- Supports a bevel gear's shaft close behind its teeth, so the gearmotor's bearings aren't overloaded. Datums: the shaft's axis and the end of the bevel's hub.
- Bush to be held: 8 × 10 × 5 mm, with a 14 × 1 mm flange against the hub. The free length of shaft there is 5.5 mm; behind it the shaft is 14 mm across.
- Base: a 5 mm aluminium side plate, parallel to the shaft, face 17.5 mm from its axis. It may be recessed and drilled.
- On that plate, a bolt head's edge lies 11.5 mm behind the datum and needs a driver. Turning screws come to 6.5 mm in front of it.
- Load at the bush: 250 N sideways in use, 320 N at peak, and 60 N of thrust.
- Bore true to the base within 0.05 mm.
- Needed: 50 a year.

320 N acting 18 mm above the base tips the foot with 5.8 N m across its 9 mm width. The screws stand 4.5 mm from the edge that it tips on, so they take 1.3 kN, or 640 N each. That is 73 MPa in an M4 thread, which a steel screw bears easily. To make room for two screws, the foot is as long as its neighbours allow. It is 17 mm long and keeps about 0.5 mm from the bolt head and from the turning screws. It is only 7 mm high, so a driver still reaches the bolt.

The eye is 4 mm long, which with the bush's flange fits the free 5.5 mm of shaft. It is 14 mm across and leaves 2 mm round the 10 mm bore. Its web runs down to a foot set 5.5 mm to one side of the shaft.

The steady is milled from brass, with sole, eye and bore cut in one set-up so that the bore stays true to the base. The sole drops 0.5 mm into a recess, which places it, and two M4 threads 10 mm apart take screws from the plate's far side.

CAD program (CadQuery, mm):

```python
"""Steady. Carries the shaft close behind the bevel gear, and leads the teeth's forces into the side plate, or cheek.
z = 0 is the eye's front face, 1 mm behind the end of the bevel's hub, as the bush's flange lies between; +z points to the teeth."""

from math import acos, atan2, cos, degrees, hypot, radians, sin
import cadquery as cq

BUSH_D = 10
LEAD_IN = 0.3
TUBE = 19
CHEEK_T = 5
AXLE_END = TUBE / 2 + CHEEK_T
MOTOR_SIDE = 32  # from the middle of the tube that the plate lies on to the shaft's axis
MOTOR_BEVEL_HUB = 14
STEADY_EYE_L, STEADY_TOE_L, STEADY_HEEL_L = 4, 7, 6  # the low heel leaves a driver room at the cheek's bolt
STEADY_FOOT_W, STEADY_FOOT_H, STEADY_LEAN = 9, 7, 5.5  # the foot's middle lies toward +y of the shaft's axis
STEADY_SOLE_H, STEADY_SOLE_R = 1, 2
STEADY_SEAT = 0.5
STEADY_H = MOTOR_SIDE - AXLE_END + STEADY_SEAT
STEADY_FOOT_L = STEADY_HEEL_L + STEADY_EYE_L + STEADY_TOE_L
STEADY_FOOT_AT = STEADY_TOE_L - STEADY_FOOT_L / 2
STEADY_SCREW_D = 4
STEADY_SCREW_PITCH = 10


def polar(r, angle):
    return r * cos(radians(angle)), r * sin(radians(angle))


def steady_outline():
    """The motor's axis is the origin; the foot lies toward -x, and both flanks run into the eye."""
    r, low, high = MOTOR_BEVEL_HUB / 2, (-STEADY_H, STEADY_LEAN - STEADY_FOOT_W / 2), (STEADY_SOLE_H - STEADY_H, STEADY_LEAN + STEADY_FOOT_W / 2)
    start, end = [degrees(atan2(y, x) + side * acos(r / hypot(x, y))) for (x, y), side in ((low, 1), (high, -1))]
    return (
        cq.Workplane("XY")
        .moveTo(*polar(r, end))
        .lineTo(*high)
        .lineTo(-STEADY_H, high[1])
        .lineTo(*low)
        .lineTo(*polar(r, start))
        .threePointArc(polar(r, start + (end - start) % 360 / 2), polar(r, end))
        .close()
    )


STEADY_SOLE = cq.Plane(origin=(-STEADY_H, STEADY_LEAN, STEADY_FOOT_AT), xDir=(0, 0, 1), normal=(1, 0, 0))
STEADY_FOOT_TOP = STEADY_FOOT_H - STEADY_H

room = cq.Workplane("XY").box(2 * STEADY_H, 2 * STEADY_H, STEADY_FOOT_L, centered=(False, True, False))
sole = (
    cq.Workplane(STEADY_SOLE)
    .rect(STEADY_FOOT_L, STEADY_FOOT_W)
    .extrude(STEADY_SOLE_H)
    .edges("|X")
    .fillet(STEADY_SOLE_R)
)
sole_edge = (
    cq.Workplane(STEADY_SOLE)
    .rect(2 * STEADY_FOOT_L, 2 * STEADY_FOOT_W)
    .extrude(STEADY_SOLE_H)
    .cut(sole)
)
screws = (
    cq.Workplane(STEADY_SOLE)
    .rarray(STEADY_SCREW_PITCH, 1, 2, 1)
    .circle(STEADY_SCREW_D / 2)
    .extrude(STEADY_FOOT_H)
)

steady = (
    steady_outline()
    .extrude(STEADY_FOOT_L)
    .translate((0, 0, STEADY_TOE_L - STEADY_FOOT_L))
    .cut(room.translate((STEADY_FOOT_TOP, 0, 0)))
    .cut(room.translate((STEADY_FOOT_TOP, 0, -STEADY_EYE_L - STEADY_FOOT_L)))
    .cut(sole_edge)
    .cut(screws)
    .pushPoints([(0, 0)])
    .cskHole(BUSH_D, BUSH_D + 2 * LEAD_IN, 90)  # H7; the bush is greased with the bevels
)

result = steady
```
